A small hydraulic cylinder pushes the front axle of a glass lifter sideways. Its rod eye, 32 mm wide and 44 mm across, sits in the middle of a fork with a 60 mm gap, on a pin of 24.9 mm. Without something on each side, the eye would wander along the pin and knock on the fork.

I want a part for each side that keeps it central and still lets it swivel freely. There is no load to speak of along the pin, only the odd nudge. The place is close to the wheels, so expect mud and water, and nobody will grease it. We fit two per machine: 300 a year.

Each side has (60 - 32) / 2 = 14 mm to fill. A plain ring 13.5 mm long leaves 0.5 mm, so the eye can turn when paint or mud narrows the gap.

Steel rings would rust to the pin and need grease. Acetal slides dry on steel, takes up very little water, and is strong enough for a part that only locates. It is turned from rod, since a mould would never pay at this number.

The bore is 25.3 mm, 0.4 over the pin, so the ring goes on by hand and is never squeezed. The outside is 42 mm, just under the eye's 44: it supports nearly the whole face of the eye without standing proud, where stones could catch it. The edges are broken by 0.5 mm at both ends, so it fits either way round.

CAD program (CadQuery, mm):

```python
"""Shift spacer."""

import cadquery as cq

PIN = 25
FORK = 30  # half the gap of every fork that takes a short pin
SIDE_PLAY = 0.5
LEAD_IN = 0.5
SHIFT_ROD_EYE = 32

result = (
    cq.Workplane("XY")
    .circle(42 / 2)
    .circle((PIN + 0.3) / 2)
    .extrude(FORK - SHIFT_ROD_EYE / 2 - SIDE_PLAY)
    .edges("%CIRCLE")
    .chamfer(LEAD_IN)
)
```
